The head of a rotating grab is a box slung between two heavy coupler cheeks. This plate is the box's left side; 150 are needed a year.

Datum: the axis of rotation and the head's underside, y rearward, z up.

- Base plate: top at z = 12, from the front wall to y = 180.
- Front wall: back face at y = -333 at the underside, leaning 4 degrees forward.
- Cheek: lies against the outer face. Its lower edge is an arch with hollows of 120 mm radius about (-245, 252) and 60 mm about (0, 204), and meets the front wall at z = 373.
- Floor webs end on the inner face at y = ±130. The front one brings 54 kN over 130 mm of height. The rear one, 8 mm thick, has an ear that reaches over this plate to the cheek, from z = 148 up.
- A hose coupling, 44 mm across, sits inside at y = 0, z = 94, and must be reached by hand.
- Rubble strikes it from outside.

All edges of this plate are given by neighbours except the upper one, and the cheek's arch decides that. I let the plate follow the arch 10 mm higher, so the hollows become bulges of 130 and 70 mm radius. The lap gives an edge for a fillet weld to the cheek all along, and small errors in the flame-cut arch don't open a gap.

It is flat S355, laser-cut, 5 mm thick. The front web's 54 kN leaves through the plate in shear. Even if only one side of the joint carried it, 54,000 / (130 x 5) = 83 MPa, well under the steel's 205 MPa in shear. So shear asks for no more thickness. Rubble is another matter: hard blows can dent a 5 mm plate, and a thicker one would dent less. I accept dents, as the coupling's tip lies 75 mm inside the plate.

For the coupling I cut an upright slot, 165 x 90 mm, centred at (18, 118). It clears the coupling by 5 mm in front and leaves more room behind and above, for the hand that pushes the hose home. Its round ends avoid corners in a loaded plate. At the rear the outline slopes down to a rounded heel, and so passes 0.6 mm under the rear web's ear.

The part in OpenSCAD (millimetres):

```openscad
// Head side, drawn flat: x is the brief's y (rearward), y is its z (up), and z = 0 is the middle of the plate's thickness.

$fn = 240;
eps = 0.01;

function polar(r, angle, at = [0, 0]) = [at[0] + r * cos(angle), at[1] + r * sin(angle)];
function heading(a, b) = atan2(b[1] - a[1], b[0] - a[0]);

HEAD_REAR = 180;
BASE_T = 12;
SIDE_T = 5;
SIDE_SLOT_AT = [18, 118];
SIDE_SLOT = [165, 90];
SIDE_LAP = 10;
SIDE_HEEL = [65, 20];
CHEEK_FOOT = 30;
WALL_Y = -333;
WALL_LEAN = 4;
WALL_SHOULDER = 374;
PLATE_AT = [-200, 256];
PLATE = [130, 120];
RIVET_D = 4;
RIVET_EDGE = 9;
WALL_TOP_BACK = polar(WALL_SHOULDER, 90 + WALL_LEAN, [WALL_Y, 0]);
RIVETS = [for (x = [-1, 1], y = [-1, 1]) [x * (PLATE[0] / 2 - RIVET_EDGE), y * (PLATE[1] / 2 - RIVET_EDGE)]];
ARCH = [[each WALL_TOP_BACK, 0], [-245, 252, -120], [0, 204, -60], [79, 90, -60], [140, CHEEK_FOOT, 0]];
SIDE = [
    [WALL_Y - BASE_T * tan(WALL_LEAN), BASE_T, 0],
    [HEAD_REAR, BASE_T, 0],
    [HEAD_REAR - SIDE_HEEL[1], each SIDE_HEEL],
    for (i = [2, 1]) [ARCH[i][0], ARCH[i][1], SIDE_LAP - ARCH[i][2]],
    [each polar(SIDE_LAP, 90 + WALL_LEAN, WALL_TOP_BACK), 0]
];

rivets = false;

// Direction of the straight run from roller a to roller b.
function way(a, b) = heading(a, b) - asin((b[2] - a[2]) / norm([b[0] - a[0], b[1] - a[1]]));

// A face whose edge runs anticlockwise round rollers [x, y, r]: r > 0 bulges, 0 is a corner.
module belt(rollers) {
    n = len(rollers);
    ways = [for (i = [0 : n - 1]) way(rollers[i], rollers[(i + 1) % n])];
    polygon([
        for (i = [0 : n - 1])
            let (
                r = rollers[i][2],
                before = ways[(i + n - 1) % n],
                turn = (ways[i] - before + 720) % 360,
                steps = r > 0 ? ceil($fn * turn / 360) : 0
            )
            for (k = [0 : steps])
                polar(r, before - 90 + turn * k / max(steps, 1), rollers[i])
    ]);
}

// An upright slot, size = [overall length, width].
module slot(size) {
    hull()
        for (y = [-1, 1])
            translate([0, y * (size[0] - size[1]) / 2])
                circle(d = size[1]);
}

module side() {
    difference() {
        linear_extrude(height = SIDE_T, center = true)
            difference() {
                belt(SIDE);
                translate(SIDE_SLOT_AT)
                    slot(SIDE_SLOT);
            }
        if (rivets)
            for (at = RIVETS)
                translate(PLATE_AT + at)
                    cylinder(r = RIVET_D / 2 + 0.1, h = SIDE_T + 2 * eps, center = true);
    }
}

side();
```
